- Front half of the cover round a robot's shoulder roll joint. Datum: where roll axis and arm axis cross; x outboard, y rearward, z up.
- Joint body: 45 mm radius round the y axis, from y −2 to −28.
- A 10 mm bracket has its front face at y −2, with 3.4 mm holes at x −52.5, z ±17, open to screws from behind. Its foot fills x −71 to −61, y ±30, z ±27. Six M4 screw heads, 7 mm wide, stand on the foot to x −57, on a 50 mm circle round the x axis; two of them lie at y −17.7, z ±17.7.
- The rear cover meets this one at y = 0.
- The torso's collar ends at x −71.5; the shoulder turns against it.
- The arm's cover swings from −15 to 150 degrees round the roll axis. Its prong lies in front of y −36, out to 52 mm radius above the axis; below, it runs on into the arm, and at −15 degrees its edge reaches x −54 at z −25, and x −55.8 at z −39.9. With the arm hanging, the cover runs right round below z −53, x ±43.6, and the arm's metal foot lies below z −53.5, x ±20.
- Visible; light knocks. 100 a year.

Two moving neighbours shape this cover. Round the joint it is a drum of 51 mm radius with a 2.5 mm wall, 3.5 mm clear of the joint body. It ends at y −35, 1 mm behind the swinging prong.

Toward the torso a neck must stay behind the prong out to 54 mm from the axis, so its half depth is only 34 to 35 mm there. Beyond that it flares to 44 mm, which takes in the corners of the bracket's foot at 40.4 mm. It stops 1 mm short of the collar. At −15 degrees the lower edge of the arm's cover passes the neck by only about 0.5 mm; try this gap on the first painted pair.

At 100 a year a mould would not pay, so it is printed in PA12 and painted. Two 8.4 mm bosses rest on the bracket, 0.3 mm clear of the screw heads on its foot, with 2.3 mm pilot holes for thread-forming screws from behind, so no screw shows in front.

The part in CadQuery (millimetres):

```python
"""Shoulder drum front."""

import math
import cadquery as cq

WALL = 2.5
BOND = 0.1
SHOULDER_DRUM = (51, 35)
SHOULDER_NECK = [(70.5, 44, 44, 2), (61, 44, 44, 2), (57, 40.5, 39.5, 2.2), (53, 37, 34.4, 2.6), (40, 36.5, 34, 2.8), (20, 36.5, 34, 2.8)]
GEAR, FLANGE = 30, 6
SEAT = -GEAR - FLANGE  # bears on the link
ROLL_OUT = -38
DRUM_PAIRS = [(-52.5, -17), (-52.5, 17)]
FAR = 700


def oval(z, a, b, fullness):
    """A section between an ellipse and a rectangle, in two halves."""
    def point(step):
        t = (step + 1.5) * math.pi / 14
        r = (abs(math.cos(t)) ** fullness + abs(math.sin(t)) ** fullness) ** (-1 / fullness)
        return cq.Vector(a * r * math.cos(t), b * r * math.sin(t), z)

    return cq.Wire.assembleEdges([
        cq.Edge.makeSpline([point(k) for k in range(first, first + 15)],
                           tangents=[point(k + 0.5) - point(k - 0.5) for k in (first, first + 14)],
                           parameters=list(range(15)), scale=False)
        for first in (0, 14)])


def evened(rows, step=9):
    """Rows at even steps, on curves that pass through the given ones and never overshoot them."""
    steps = [math.hypot(b[0] - a[0], max(abs(b[1] - a[1]), abs(b[2] - a[2]))) for a, b in zip(rows, rows[1:])]
    rates = [[(v - u) / h for u, v in zip(a, b)] for a, b, h in zip(rows, rows[1:], steps)]
    slopes = [rates[0], *([2 * p * q / (p + q) if p * q > 0 else 0 for p, q in zip(a, b)] for a, b in zip(rates, rates[1:])), rates[-1]]
    out, count = [], max(round(sum(steps) / step), 8)
    for i in range(count + 1):
        s, k = i * sum(steps) / count, 0
        while k < len(steps) - 1 and s > steps[k]:
            s, k = s - steps[k], k + 1
        t, h = s / steps[k], steps[k]
        out.append([(1 + 2 * t) * (1 - t) ** 2 * a + t * (1 - t) ** 2 * h * p + t * t * (3 - 2 * t) * b + t * t * (t - 1) * h * q
                    for a, b, p, q in zip(rows[k], rows[k + 1], slopes[k], slopes[k + 1])])
    return out


def thinned(rows, wall, past=(1, 1)):
    """The rows of the room inside a wall; it runs past the first and the last row."""
    out = []
    for k, row in enumerate(rows):
        a, b = rows[max(k - 1, 0)], rows[min(k + 1, len(rows) - 1)]
        shift = past[0] * (k == 0) * math.copysign(1, a[0] - b[0]) + past[1] * (k == len(rows) - 1) * math.copysign(1, b[0] - a[0])
        out.append((row[0] + shift * bool(wall), *(row[i] - wall * math.hypot(1, (b[i] - a[i]) / (b[0] - a[0])) for i in (1, 2)), *row[3:]))
    return out


def limb(rows, step=9):
    return cq.Workplane(obj=cq.Solid.makeLoft([oval(*row) for row in evened(rows, step)]))


def shoulder_drum_skin(wall=0):
    radius, half = SHOULDER_DRUM
    drum = cq.Workplane("XZ").circle(radius - wall).extrude(half + wall, both=True)
    neck = limb(thinned(SHOULDER_NECK, wall, (1, 0)), 2).rotate((0, 0, 0), (0, 1, 0), -90)
    return drum.union(neck)


def bosses(spots, level, inside, diameter=9.6, reach=200):
    """Posts from these points out into a cover's wall."""
    posts = cq.Workplane("XZ", origin=(0, level, 0)).pushPoints(spots).circle(diameter / 2).extrude(reach)
    return posts.intersect(inside)


def pilot_holes(spots, level, depth=12, diameter=2.3):
    """For thread-forming screws."""
    return cq.Workplane("XZ", origin=(0, level + 0.5, 0)).pushPoints(spots).circle(diameter / 2).extrude(depth + 0.5)


face = ROLL_OUT - SEAT
front = cq.Workplane("XZ", origin=(0, -BOND, 0)).rect(2 * FAR, 2 * FAR).extrude(FAR)

result = (
    shoulder_drum_skin()
    .cut(shoulder_drum_skin(WALL))
    .intersect(front)
    .union(bosses(DRUM_PAIRS, face, shoulder_drum_skin(1), 8.4))
    .cut(pilot_holes(DRUM_PAIRS, face))
)
```
